- Front frame of a heated aluminium rack with three drawers for microplates. Positions are from the rack's centre line, at the middle drawer's height; drawers are stacked at 36 mm, 0.4 mm to the left.
- Rack end: M3 threads, 12 mm deep, 58.5 mm to each side and 18 mm above and below.
- Through the frame pass trays 112 mm wide. With plate and film they reach from 10.7 mm below each drawer's centre to 6.7 above.
- Shut drawer fronts, 128 x 35 mm, seat on the frame 6 mm ahead of the rack's end. Their gaskets land in a band from 119 x 28 to 123 x 32 mm.
- At full travel, two spring fingers 5 mm wide strike the frame's rear 14.1 mm above the drawer's centre, 8.5 mm to each side of its middle. A yank is 50 N.
- The frame must fill the view through a 146 x 125 mm window, and orbits by 1 mm inside a 166 x 145 mm opening.
- 60 C, 90 after a fault; 70% ethanol.
- 300 a year.

This frame has to seal, stop the drawers both ways and keep the rack's heat from the front. Phenolic laminate conducts far less than aluminium, and stands 90 C and wiping with ethanol. Milling it from 6 mm sheet needs no mould.

- **Mouths 114 x 23.2 mm.** They clear the film by 4.9 mm, and leave the catch fingers 2.5 mm of frame to strike. The gaskets land wholly outside them. Corners of 2.2 mm radius let a 4 mm cutter through.
- **Webs 12.8 mm high.** A yank on the lower two drawers bends the web between two screws: 25 N x 50 mm / (12.8 x 6² / 6) = 16 MPa. The top drawer's catch pulls above the screws: to be tested.
- **Four countersunk M3 screws, at the webs' ends.** The drawer fronts overlap the heads, so a proud head would hold a drawer open.
- **Outline 156 x 135 mm.** It reaches 5 mm past the window all round, and keeps 4 mm from the opening's sides while orbiting.

CAD program (OpenSCAD, mm):

```openscad
// Surround, lying on its back: its front is at z = 0, and y points up in use.
// RACK_Z, LEVELS and DECKS are heights above the table.

$fn = 96;

RACK_Z = 134;
PITCH = 36;
LEVELS = [for (k = [-1:1]) RACK_Z + k * PITCH];
SURROUND_W = 156;
SURROUND_H = 135;
SURROUND_T = 6;
MOUTH_W = 114;
MOUTH_H = 23.2;
DECK_DOWN = 11;
DECKS = [for (k = [0:3]) LEVELS[0] - DECK_DOWN + k * PITCH];  // their upper faces
END_X = 58.5;
END_Z = 29;
M3_CLEAR = 3.4;
M3_SINK = 6.9;
eps = 0.01;

module rounded_rectangle(w, h, r) {
    offset(r = r)
        square([w - 2 * r, h - 2 * r], center = true);
}

module surround_outline() {
    difference() {
        rounded_rectangle(SURROUND_W, SURROUND_H, 3);
        for (k = [-1:1])
            translate([0, k * PITCH])
                rounded_rectangle(MOUTH_W, MOUTH_H, 2.2);
    }
}

// M3 clearance hole with a 90 degree countersink, down from z = 0
module countersunk_hole() {
    sink_depth = (M3_SINK - M3_CLEAR) / 2;
    translate([0, 0, -SURROUND_T - eps])
        cylinder(d = M3_CLEAR, h = SURROUND_T + 2 * eps);
    translate([0, 0, -sink_depth])
        cylinder(r1 = M3_CLEAR / 2, r2 = M3_SINK / 2 + eps, h = sink_depth + eps);
}

SURROUND_HOLES = [for (x = [-END_X, END_X], i = [0:1]) [x, DECKS[i] + END_Z - RACK_Z]];

module surround() {
    difference() {
        translate([0, 0, -SURROUND_T])
            linear_extrude(SURROUND_T)
                surround_outline();
        for (p = SURROUND_HOLES)
            translate(p)
                countersunk_hole();
    }
}

surround();
```
